- Job: joins two frame beams of a spraying drone and carries its front left arm and leg.
- Datum: the aircraft's middle at arm height; x right, y rearward, z up. Left and right are as seen from the front.
- Arm flange: 84 mm square, centred at (-213.5, -213.5, 0), facing 45 degrees forward and left. Four M6 on a 60 mm square; its 66 mm spigot enters 12 mm.
- Behind the flange, a 76 x 76 x 6 mm tapped steel plate takes those screws; the spigot and the arm's leads pass through its 66.2 mm bore. It goes in from below.
- Beams, 40 x 76 mm box: one along y at x = -200, ending at y = -140; one along x at y = -188, ending at x = -148. Vertical M6 bolts at (-200, -118) and (-126, -188).
- Leg: its head, about 63 x 50 mm, bears on z = -42; a vertical M8 at (-195.8, -195.8) runs in a 15 mm spacer tube.
- Antenna foot on z = 42, one M4 at (-163, -186).
- Two 8 mm leads and a 4 mm lead pass from the front beam to the arm, and three more like them from the front beam to the side beam.
- Load: 847 N upward on the arm, 863 mm out.
- 20,000 a year; outdoors, washed.

The arm brings 847 x 0.863 = 731 N m into a piece that must be hollow for leads and fixings. Die-cast A380 gives that shape in one piece.

- Each beam enters a pocket 44 mm deep. The pocket narrows from 41.4 x 77.4 to about 40.2 x 76.2 mm, so its draft also makes the bond gap, and a through bolt backs the bond. The wall at the mouth is about 3 mm.
- Behind the flange a chamber 80.2 mm high opens downward. It takes the tapped plate and the spacer tube. The leg's head sits askew under it and covers only about half of its mouth. The rest stays open: it drains the chamber, but lets wash water in, so the leads must pass here without a joint, in jackets that bear washing. Its roof is 3.8 mm thick.
- The wall between flange and plate is 4 mm at the bottom and thickens upward with the draft. The steel plate takes the screw threads and spreads their pull over this wall. I estimate about 130 MPa in it at the peak load, which needs a test.
- The flange face is cast 1 mm proud and milled flat, which sets the arm's direction. A 66.2 mm bore takes the spigot.
- The beam pockets run on into the chamber, so the leads stay inside.

The model, in FreeCAD:

```python
"""Front left corner."""

import math
import FreeCAD as App
import Part
from FreeCAD import Vector

BOTH = (1, -1)
UP, DOWN = Vector(0, 0, 1), Vector(0, 0, -1)
CLEAR = {3: 3.4, 4: 4.5, 5: 5.5, 6: 6.6, 8: 9}  # ISO 273 medium


def corners(x, y):
    return [(sx * x, sy * y) for sx in BOTH for sy in BOTH]


ARM = App.Placement(Vector(213.5, -213.5, 0), App.Rotation(UP, -45))  # x along the arm, from its root
STUB_D = 60
FLANGE = 84
FLANGE_SCREWS = corners(30, 30)
SOCKET_PILOT = 12
BEAM = (40, 76)
SIDE_BEAM_X = 200
SIDE_END = -140
CROSS_BEAM_X = 148
BEAM_Y = -188
DEPTH = 46
CORNER_HALF, CORNER_W, CHAMBER_H, BEAM_GRIP, PAYLOAD_BOLT = 42, 48, 80.2, 44, 25
CHAMBER_WALL = 4
CHAMBER_DRAFT = 0.52
RTK_AT = (163, -186)


def outline(points, r, z=0, inset=0):
    """A wire round anticlockwise points, its corners rounded by r, then moved in by the inset."""
    points = [Vector(x, y, z) for x, y in points]
    arcs = []
    for i, point in enumerate(points):
        n1 = UP.cross(point - points[i - 1]).normalize()
        n2 = UP.cross(points[(i + 1) % len(points)] - point).normalize()
        side = 1 if n1.cross(n2).z > 0 else -1  # -1 at an inside corner
        centre = point + (n1 + n2) * (side * r / (1 + n1.dot(n2)))
        radius = side * r - inset
        arcs.append([centre - n * radius for n in (n1, (n1 + n2).normalize(), n2)])
    edges = []
    for i, arc in enumerate(arcs):
        edges.append(Part.Arc(*arc).toShape())
        edges.append(Part.LineSegment(arc[2], arcs[(i + 1) % len(arcs)][0]).toShape())
    return Part.Wire(edges)


def drafted(points, r, amount, taper):
    """An extrusion whose sides lean in by the taper."""
    inset = amount * math.tan(math.radians(taper))
    return Part.makeLoft([outline(points, r), outline(points, r, amount, inset)], True, True)


def rectangle(w, h):
    return [(-w / 2, -h / 2), (w / 2, -h / 2), (w / 2, h / 2), (-w / 2, h / 2)]


def on_arm(shape):
    return shape.transformed(ARM.toMatrix())


def hole(at, along, d, depth):
    return Part.makeCylinder(d / 2, depth + 0.5, at - along * 0.5, along)


def corner_plan(stock=0):
    half = CORNER_W / 2
    inner, outer = (ARM.multVec(Vector(stock, s * (FLANGE / 2 + 0.5), 0)) for s in (-1, 1))
    x_out, x_in, y_out, y_in = SIDE_BEAM_X + half, SIDE_BEAM_X - half, BEAM_Y - half, BEAM_Y + half
    y_end, x_end = SIDE_END + BEAM_GRIP + 1, CROSS_BEAM_X - BEAM_GRIP - 1
    return [(inner.x, inner.y), (outer.x, outer.y), (x_out, outer.y - (x_out - outer.x)),
            (x_out, y_end), (x_in, y_end), (x_in, y_in + 3),
            (x_in - 3, y_in), (x_end, y_in), (x_end, y_out), (inner.x - (y_out - inner.y), y_out)]


def beam_pocket(mouth, turn, depth):
    """Two drafted steps that run in from the mouth, along -y before the turn."""
    grip = drafted(rectangle(BEAM[0] + 1.4, BEAM[1] + 1.4), 4.5, BEAM_GRIP, 0.8)
    core = drafted(rectangle(BEAM[0] - 2, BEAM[1] - 2), 3, depth - BEAM_GRIP, 1)
    core.translate(Vector(0, 0, BEAM_GRIP))
    place = App.Placement(mouth, App.Rotation(UP, turn) * App.Rotation(Vector(1, 0, 0), 90))
    return [step.transformed(place.toMatrix()) for step in (grip, core)]


def corner_chamber():
    """Open below, where the leg head covers about half of it; the arm's nut plate lies behind its front wall."""
    points = [(-CHAMBER_WALL, 39.4), (12 - DEPTH, 39.4), (-DEPTH, 27),
              (-DEPTH, -27), (12 - DEPTH, -39.4), (-CHAMBER_WALL, -39.4)]
    chamber = drafted(points, 1.4, CHAMBER_H, CHAMBER_DRAFT)
    chamber.translate(Vector(0, 0, -CORNER_HALF))
    return on_arm(chamber)


def corner_casting():
    upper = drafted(corner_plan(1), 2, CORNER_HALF, 0.8)
    casting = upper.fuse(upper.mirror(Vector(0, 0, 0), UP)).removeSplitter()
    # where the side beam and the cross beam leave the corner
    side = Vector(SIDE_BEAM_X, SIDE_END + BEAM_GRIP, 0)
    cross = Vector(CROSS_BEAM_X - BEAM_GRIP, BEAM_Y, 0)
    cuts = [Part.makeBox(60, 3, 100, side + Vector(-30, 0, -50)),
            Part.makeBox(3, 60, 100, cross + Vector(-3, -30, -50)),
            *beam_pocket(side, 0, abs(side.y - BEAM_Y) + 8),
            *beam_pocket(cross, 90, SIDE_BEAM_X - cross.x - 14),
            corner_chamber()]
    for tool in cuts:
        casting = casting.cut(tool)
    return casting


def corner_holes():
    beams = [(SIDE_BEAM_X, SIDE_END + BEAM_GRIP / 2), (CROSS_BEAM_X - BEAM_GRIP / 2, BEAM_Y)]
    return [*(on_arm(hole(Vector(0, y, z), Vector(-1, 0, 0), CLEAR[6], 8)) for y, z in FLANGE_SCREWS),
            *(hole(Vector(x, y, s * CORNER_HALF), Vector(0, 0, -s), 6.2, 8) for x, y in beams for s in BOTH),
            on_arm(hole(Vector(-PAYLOAD_BOLT, 0, CORNER_HALF), DOWN, 8.5, 10)),
            hole(Vector(*RTK_AT, CORNER_HALF), DOWN, 4, 8)]  # M4 thread


def corner():
    body = corner_casting()
    flange = on_arm(Part.makeBox(3, 100, 100, Vector(0, -50, -50)))
    socket = on_arm(Part.makeCylinder((STUB_D + 6.2) / 2, SOCKET_PILOT + 6, Vector(0, 0, 0), Vector(-1, 0, 0)))
    for tool in [flange, socket, *corner_holes()]:
        body = body.cut(tool)
    return body.removeSplitter()


piece = corner()

result = piece.mirror(Vector(0, 0, 0), Vector(1, 0, 0))
Part.show(result)
```
